Your part hangs a camera shelf from a tilt shaft and carries the tilt stop. The load is 100 g, about 25 mm out from the shaft's face, and tilts at up to 210°/s with 0.3 N m at peak.

Datum is the tilt axis with the camera level. The shaft ends in a flange 24 mm across and 3.5 mm thick that can be tapped M2, with a pilot of 5.96 × 2 mm. Arm and shaft must go together in one position only. The shelf is 30 mm wide, its top is 19.5 mm below the axis, and it screws on from below. A rebate along its edge, 4 mm wide and 0.5 mm deep, takes the arm's lower edge.

A fixed upright stands 0.5 mm behind the arm, rounded to 15 mm about the axis. It has a stop shoulder at the front, 13.6 mm above the axis, and a stop lug at the rear, 15 to 19 mm out, with its top 4.5 mm below the axis. The arm's stop should touch them at 17° down and 107° up. Other cameras will be fitted, so keep the camera side flush. 20 a year.

A flat plate does the whole job: 6061, 30 × 40 × 4 mm, milled. Four millimetres leaves 1 mm of metal on each side of the M2 threads in its lower edge, where the shelf is screwed on.

A 6 mm hole centres the arm on the shaft's pilot. Three M2 screws on a 9.5 mm radius carry the torque. They stand at −90°, 20° and 150°, and the uneven spacing allows one position only. Their heads are sunk 2.1 mm, flush with the camera side, which leaves 1.9 mm under them and 3.1 mm of thread in the flange for an M2 × 5.

The stop is an M2.5 screw whose 4.5 mm head points at the upright. Set 3 mm forward of the axis and 17.5 mm above it, it circles at 17.8 mm and clears the rounded top by 0.5 mm. Peak torque presses it on the lug with 0.3/0.0176 = 17 N. The shoulder is level and meets it only 17.8 × sin 26.7° = 8 mm forward of the axis, so there the force is 0.3/0.008 = 38 N. The top corners are cut back 9 mm.

CAD program (OpenSCAD, mm):

```openscad
/* Cradle arm, drawn lying flat. The origin is on the tilt axis, in the face that meets the shaft's flange; x runs to the rear, y up and z towards the camera. */

$fn = 96;

// M2
PITCH = 0.4;  // ISO 261 coarse
CLEAR = 2.2;  // ISO 273
CBORE = 4.3;
EDGE = 0.3;
STOP_SCREW_AT = [-3, 17.5];
STOP_SCREW_D = 2.5;
TILT_BEARING = [6, 13, 5, 15, 1.1];  // F686ZZ
ARM_T = 4;
ARM_TOP = 20;
ARM_CORNER = 9;
ARM_SCREW_R = 9.5;
ARM_CBORE = 2.1;
CRADLE_W = 30;
SHELF_TOP = -19.5;
SHELF_REBATE = 0.5;
SHELF_SCREW_U = 8;
eps = 0.01;

ARM_SCREW_A = [-90, 20, 150];  // uneven, so that the shaft goes on the arm one way only
ARM_BOTTOM = SHELF_TOP - SHELF_REBATE;
ARM_THREAD = 4.5;

function polar(radius, angle) = [radius * cos(angle), radius * sin(angle)];

function tap_drill_depth(thread) = thread + 3 * PITCH;

// Holes go down from the origin.
module blind_hole(d, depth) {
    translate([0, 0, -depth])
        cylinder(h = depth + eps, d = d);
}

module lead_in(d, size = EDGE) {
    translate([0, 0, -2 * size])
        cylinder(h = 2 * size + eps, r1 = d / 2 - size, r2 = d / 2 + size + eps);
}

module tapped_hole(d, thread) {
    blind_hole(d, thread);
    blind_hole(d - PITCH, tap_drill_depth(thread));
}

module counterbored_hole(depth, through) {
    blind_hole(CBORE, depth);
    blind_hole(CLEAR, through);
}

module through_hole(d) {
    translate([0, 0, -eps])
        cylinder(h = ARM_T + 2 * eps, d = d);
}

// The inset moves every edge but the bottom one.
module arm_outline(inset = 0) {
    x = CRADLE_W / 2 - inset;
    top = ARM_TOP - inset;
    corner = ARM_CORNER - (2 - sqrt(2)) * inset;
    polygon([
        [-x, ARM_BOTTOM],
        [x, ARM_BOTTOM],
        [x, top - corner],
        [x - corner, top],
        [-x + corner, top],
        [-x, top - corner]
    ]);
}

module arm() {
    difference() {
        hull() {
            linear_extrude(ARM_T - EDGE) arm_outline();
            linear_extrude(ARM_T) arm_outline(EDGE);
        }

        through_hole(TILT_BEARING[0]);
        rotate([180, 0, 0]) lead_in(TILT_BEARING[0]);

        for (a = ARM_SCREW_A)
            translate([each polar(ARM_SCREW_R, a), ARM_T])
                counterbored_hole(ARM_CBORE, ARM_T + eps);

        translate(STOP_SCREW_AT) through_hole(STOP_SCREW_D);

        for (side = [-1, 1])
            translate([side * SHELF_SCREW_U, ARM_BOTTOM, ARM_T / 2])
                rotate([90, 0, 0])
                    tapped_hole(2, ARM_THREAD);
    }
}

arm();
```
